Insulation between the coils and the iron of a servo motor's stator.
- Slot: between two teeth 30 degrees apart and 11.5 wide, floor 51.5 out along each tooth. The backs of the tooth tips lie in one plane, 41.5 from the axis, with a 3 mm mouth between them.
- Stack 60 long. An insulator at each end has ledges 2.7 beyond the stack.
- A flat wedge 9.3 wide goes in last and closes the mouth from inside.
- It goes in endwise before winding, must stay open for the needle, and is potted afterwards.
- 1500 V test between coil and iron; up to 120 °C.
- Every bit of slot area it takes is lost to copper.
- 144,000 a year.

Film takes the least room from the copper, so the liner is 0.25 mm polyester, cut with a steel-rule die and creased hot over a form. PET suits the 120 °C, and film this thick has ample strength for 1500 V; the weak places are the edges.

At the ends it is 65 long and stands 2.5 out of the stack, just short of the ledges that keep it in. At the mouth it turns under the tooth tips and stops 1.6 from the slot's centre line, a hair back from the iron's edge. The wedge then laps each lip by 3 mm, so no turn faces bare steel.

Five creases follow the slot: two at the tips, two at the floor's corners and a slight one in its middle. The folded film can be pinched to go in, then springs open against the iron.

CAD program (OpenSCAD, mm):

```openscad
// Slot liner.

$fn = 96;

STACK_L = 60;
TEETH = 12;
TOOTH_W = 11.5;
TOOTH_ROOT = 51.5;
WEDGE_SEAT = 41.5;
HALF_PITCH = 180 / TEETH;
LINER_T = 0.25;
LINER_BEND = 0.3;
LINER_MOUTH = 3.2;
LINER_OVER = 2.5;
eps = 0.01;

// A point given along and beside a tooth, in the frame of the slot next to it.
function beside_tooth(along, across) = [
    along * cos(HALF_PITCH) + across * sin(HALF_PITCH),
    along * sin(HALF_PITCH) - across * cos(HALF_PITCH)
];

function mirrored(p) = [p[0], -p[1]];

// How far along the tooth its flank meets the back of its tip.
tooth_tip = (WEDGE_SEAT - TOOTH_W / 2 * sin(HALF_PITCH)) / cos(HALF_PITCH);

// The slot's walls, with sharp corners.
module slot() {
    root = beside_tooth(TOOTH_ROOT, TOOTH_W / 2);
    tip = beside_tooth(tooth_tip, TOOTH_W / 2);
    polygon([
        mirrored(tip),
        mirrored(root),
        [TOOTH_ROOT / cos(HALF_PITCH), 0],
        root,
        tip
    ]);
}

// The slot moved in by inset, its corners rounded by radius.
module fold(inset, radius) {
    offset(r = radius) offset(delta = -inset - radius) slot();
}

module liner() {
    linear_extrude(height = STACK_L + 2 * LINER_OVER, center = true)
        difference() {
            fold(0, LINER_BEND + LINER_T);
            fold(LINER_T, LINER_BEND);
            // Mouth
            translate([WEDGE_SEAT - eps, -LINER_MOUTH / 2])
                square([LINER_T + 2 * eps, LINER_MOUTH]);
        }
}

liner();
```
